- Carries one of a shelf's four support points in a −80 °C chamber. It is fitted by hand without tools.
- Sixteen in a freezer, 48,000 a year.
- Datum: the front face of a slotted upright and the shelf's underside.
- The upright is 1.2 mm sheet with 8.8 mm of hollow behind. Its slots are 2.5 × 15 mm, 26 mm apart; one has its lower edge 4 mm below the shelf's underside.
- The shelf rests on a rib 40 mm wide that ends 4 mm from the upright. Its rim, 1 mm from the upright, has a notch 4 mm wide and 5 mm high here. The shelf must not slide when racks are drawn.
- Racks below reach to 14 mm under the shelf. Beside them 4.5 mm is free to each upright.
- Load: 129 kg on four points, 316 N each, or about 425 N on one with an end rack half drawn; at worst at the tip.
- Frost, melt water, 70% ethanol.

At 48,000 a year a flat stamping is the cheapest form, so every function is in the outline. It is 2 mm stainless 304, which fits the 2.5 mm slot and stands water and ethanol.

- **Hook:** 14 mm high, it passes the 15 mm slot, drops and grips behind the sheet with 0.4 mm of play. The load then holds it in.
- **Foot:** it stands in the next slot down and keeps the clip from twisting.
- **Arm:** it reaches 22 mm from the upright. It is 13 mm deep at the root, which leaves 1 mm above the racks, and 5 mm at the tip. With 316 N at the tip the arm's stress peaks 11.5 mm from there, where it is 10 mm deep: 316 × 11.5 × 6 / (2 × 10²) = 109 MPa, or 147 MPa with 425 N. The hook's neck is stressed higher, so a proof load has to test the clip.
- **Spine:** 3.6 mm wide, which leaves 0.9 mm of the 4.5 mm beside the racks.
- **Lug:** it stands 4 mm above the arm, in the rim's notch, and stops the shelf from sliding. A lug of 5 mm would fill the notch's 5 mm of height with no play, so the rim could land on the lug before the rib lands on the arm; 4 mm leaves 1 mm free. The outline steps up to 5 mm only at the upright's face, so the hook's neck keeps its 9 mm of height. The rim stays clear of the step: the rib meets the lug after 0.4 mm, when the rim is still 0.6 mm away.

CAD program (OpenSCAD, mm):

```openscad
// Shelf clip. Hooks into one slot and stands in the next; the shelf lies on its arm, which stays above the racks, and its lug keeps the shelf from sliding.

$fn = 96;

ROOM_H = 1300;
BAYS = 5;
BAY = ROOM_H / BAYS;
SHELF_H = 20;
SHELF_T = 1.2;
SLOT_PITCH = 26;
CLIP_T = 2;
CLIP_NECK = 9;
CLIP_LUG = 4;  // 1 mm less than the notch in the shelf's rim, so that the rib lands first
CLIP_TOP = 5;  // top of hook and neck
RACK_H = 226;

gap = -SHELF_T - 0.4;
neck = CLIP_TOP - CLIP_NECK;
spine = 3.6;
headroom = BAY - SHELF_H - RACK_H;
heel = neck - SLOT_PITCH;
round_r = 1;

// Each point is [x, y, corner radius].
outline = [
    [-7, CLIP_TOP, round_r],
    [-7, neck - 5, round_r],
    [gap, neck - 5, 0],
    [gap, neck, 0],
    [0, neck, 0],
    [0, heel + 7, 0],
    [-6, heel + 7, round_r],
    [-6, heel, round_r],
    [spine, heel, round_r],
    [spine, 1 - headroom, round_r],
    [22, -5, round_r],
    [22, 0, round_r],
    [spine, 0, 0],
    [spine, CLIP_LUG, 0],
    [0, CLIP_LUG, 0],
    [0, CLIP_TOP, 0]
];

function xy(p) = [p[0], p[1]];
function unit(v) = v / norm(v);

// Points of the arc that rounds corner b between its neighbours a and c.
function corner(a, b, c, r) =
    r == 0 ? [b] :
    let (
        u = unit(a - b),
        v = unit(c - b),
        half = acos(u * v) / 2,
        centre = b + unit(u + v) * r / sin(half),
        start = b + u * r / tan(half) - centre,
        from = atan2(start[1], start[0]),
        sweep = -sign(cross(u, v)) * (180 - 2 * half),
        steps = ceil($fn / 4)
    )
    [for (i = [0 : steps]) centre + r * [cos(from + sweep * i / steps), sin(from + sweep * i / steps)]];

module rounded_polygon(points) {
    n = len(points);
    polygon([
        for (i = [0 : n - 1])
            each corner(xy(points[(i + n - 1) % n]), xy(points[i]), xy(points[(i + 1) % n]), points[i][2])
    ]);
}

module clip() {
    linear_extrude(height = CLIP_T)
        rounded_polygon(outline);
}

clip();
```
